Inside the lower half of a quadcopter's welded 5052 aluminium shell, something must tie the roots of the four arms together, because the deck above is mostly opening; each rotor lifts 50 N at (±230, ±230) mm from the body's centre, with x forward. It sits 23 mm below the shell's widest line, where the body is 230 x 126 mm outside with 1 mm walls leaning in 4 degrees toward the belly and the end walls are set in a further 5 mm, and the arms leave at 50 degrees to x with motor leads that must dive beneath it. A power unit of 146 x 86 mm is lowered through it, two 6.5 mm supply leads curve down through it near y = ±7 and reach back to x = -77, a 12 mm grommet for signal leads goes at x = 94, and a battery tray is held by M3 screws on 178 x 46 mm; we need twenty a year.

This is a flat ring, so it is laser cut from 5052 sheet, which welds to the shell. At 1.5 mm it takes self-clinching M3 nuts in four 4.25 mm holes, since the sheet is too thin for a useful M3 thread. The holes' tolerance is +0.08/-0: the nuts' shanks measure up to 4.22 mm, and a 4.2 mm hole would be 0.02 mm too small to let the largest in.

The outline follows the shell's inner wall at this height. Because the walls lean inward below, the plate seats itself on them before welding. It runs a short way into each arm and stops 195 mm from the rotor axis, which leaves room for the motor leads to pass under its ends.

The opening is 152 x 89 mm and passes the power unit with 3 mm at each end and 1.5 mm a side. That leaves side strips about 16 mm wide. The supply leads reach back to x = -77, beyond the opening's edge at -76, so a notch 36 mm wide extends it to -82. A 12 mm hole at x = 94 takes the grommet.

CAD program (build123d, mm):

```python
"""Bulkhead. It seats on the lower half's leaning walls. The motors' leads pass under its ends.

x and y count from the body's centre; z = 0 is the plate's underside, 23 mm below the shell's widest line."""

import math
from build123d import *

MOTOR_XY = 230  # rotor axes from the middle, along and across
ARM_ANGLE = 50  # between an arm and the body's length
BELLY, SEAM, SEAT, DECK = 10, 67, 94, 110  # heights above the ground, not the plate, of belly, mould line (the shell's widest), motor seats and deck
CORNERS = [(1, -1), (-1, -1), (-1, 1), (1, 1)]  # rotors 1 to 4
BODY_X, BODY_Y = 115, 63  # half length and half width at the mould line
WALL = 1
DRAFT = 4
SIDE_BLEND, END_BLEND = 18, 6  # where an arm meets the side wall and the end wall
ARM_ROOT, ARM_ROOT_W = -230, 45  # places on an arm count outward from its rotor axis
CAP_MOUTH, ARM_TIP_W = -52, 32
ARM_END = -32  # the arm is cut off here, inside the cap
BULKHEAD_T, BULKHEAD_END, BULKHEAD_EDGE_R = 1.5, -195, 10  # it ties the four arms' roots together
BULKHEAD_OPENING, BULKHEAD_NOTCH, BULKHEAD_FEED = (152, 89), (82, 36), (94, 0)  # ways for the power stage, its leads and the radios' leads
CLINCH_HOLE = 4.25  # +0.08/-0: the M3 nuts' shanks measure up to 4.22
FLOOR = BELLY + WALL
HATCH_T = 3  # thick enough to countersink
HATCH_GAP = 2
BED = DECK - HATCH_T - HATCH_GAP
GROMMET_HOLE = 12
SPREADER_T = 6
SPREADER_TOP = FLOOR + SPREADER_T
LOWER_POST = 12
UPPER_POST = 15
TRAY_T = 1.5
SHELF_SCREWS = (178, 46)
TRAY_Z = SPREADER_TOP + LOWER_POST
SHELF_Z = TRAY_Z + TRAY_T + UPPER_POST
BULKHEAD_Z = SHELF_Z - BULKHEAD_T
LEAN = math.tan(math.radians(DRAFT))


def grid(spacing, x=0):
    """The four corners of a rectangle about (x, 0)."""
    return [(x + sx * spacing[0] / 2, sy * spacing[1] / 2) for sx, sy in CORNERS]


def arm_place(sx, sy):
    """An arm's motor seat: x runs outward along the arm, z up the rotor axis."""
    return Location((sx * MOTOR_XY, sy * MOTOR_XY, SEAT), (0, 0, sy * (ARM_ANGLE if sx > 0 else 180 - ARM_ANGLE)))


def arm_half_width(s):
    return (ARM_TIP_W + (ARM_ROOT_W - ARM_TIP_W) * (s - CAP_MOUTH) / (ARM_ROOT - CAP_MOUTH)) / 2


def shell_plan(inset):
    """The outline at the mould line, with the arms' ends still closed."""
    def flank(s, side):
        p = (arm_place(1, 1) * Pos(s, side * (arm_half_width(s) - inset))).position
        return Vector(p.X, p.Y)

    (a, b), (c, d) = [(flank(ARM_ROOT, side), flank(ARM_END + 2, side)) for side in (1, -1)]
    x, y = BODY_X - inset, BODY_Y - inset
    on_side, on_end = a + (b - a) * ((y - a.Y) / (b.Y - a.Y)), c + (d - c) * ((x - c.X) / (d.X - c.X))
    with BuildSketch() as plan:
        with BuildLine():
            FilletPolyline((0, y), on_side, b, radius=SIDE_BLEND + inset)
            TangentArc(b, d, tangent=b - a)
            FilletPolyline(d, on_end, (x, 0), radius=END_BLEND + inset)
            mirror(about=Plane.YZ)
            mirror(about=Plane.XZ)
        make_face()
    return plan.sketch


inset = WALL + (SEAM - BULKHEAD_Z) * LEAN
with BuildSketch() as opening:
    RectangleRounded(*BULKHEAD_OPENING, BULKHEAD_EDGE_R)
    Rectangle(*BULKHEAD_NOTCH, align=(Align.MAX, Align.CENTER))
    fillet(opening.vertices().filter_by_position(Axis.Y, -BULKHEAD_NOTCH[1] / 2, BULKHEAD_NOTCH[1] / 2), 2)
with BuildPart() as bulkhead:
    with BuildSketch() as plate:
        add(shell_plan(inset))
        with Locations(*[Pos(0, 0, -SEAT) * arm_place(*c) * Pos(BULKHEAD_END, 0) for c in CORNERS]):
            Rectangle(-BULKHEAD_END, 2 * ARM_ROOT_W, align=(Align.MIN, Align.CENTER), mode=Mode.SUBTRACT)
        with PolarLocations(BODY_X - (DECK - BED) - inset, 2):  # both end walls are set in, by the thickness of the deck's hatch and the gap under it
            Rectangle(BODY_X, 2 * BODY_Y, align=(Align.MIN, Align.CENTER), mode=Mode.SUBTRACT)
        fillet([v for v in plate.vertices() if abs(v.X) > BULKHEAD_NOTCH[0]], 2)
        add(opening.sketch, mode=Mode.SUBTRACT)
        with Locations(BULKHEAD_FEED):
            Circle(GROMMET_HOLE / 2, mode=Mode.SUBTRACT)
        with Locations(grid(SHELF_SCREWS)):
            Circle(CLINCH_HOLE / 2, mode=Mode.SUBTRACT)
    extrude(amount=BULKHEAD_T)

result = bulkhead.part
```
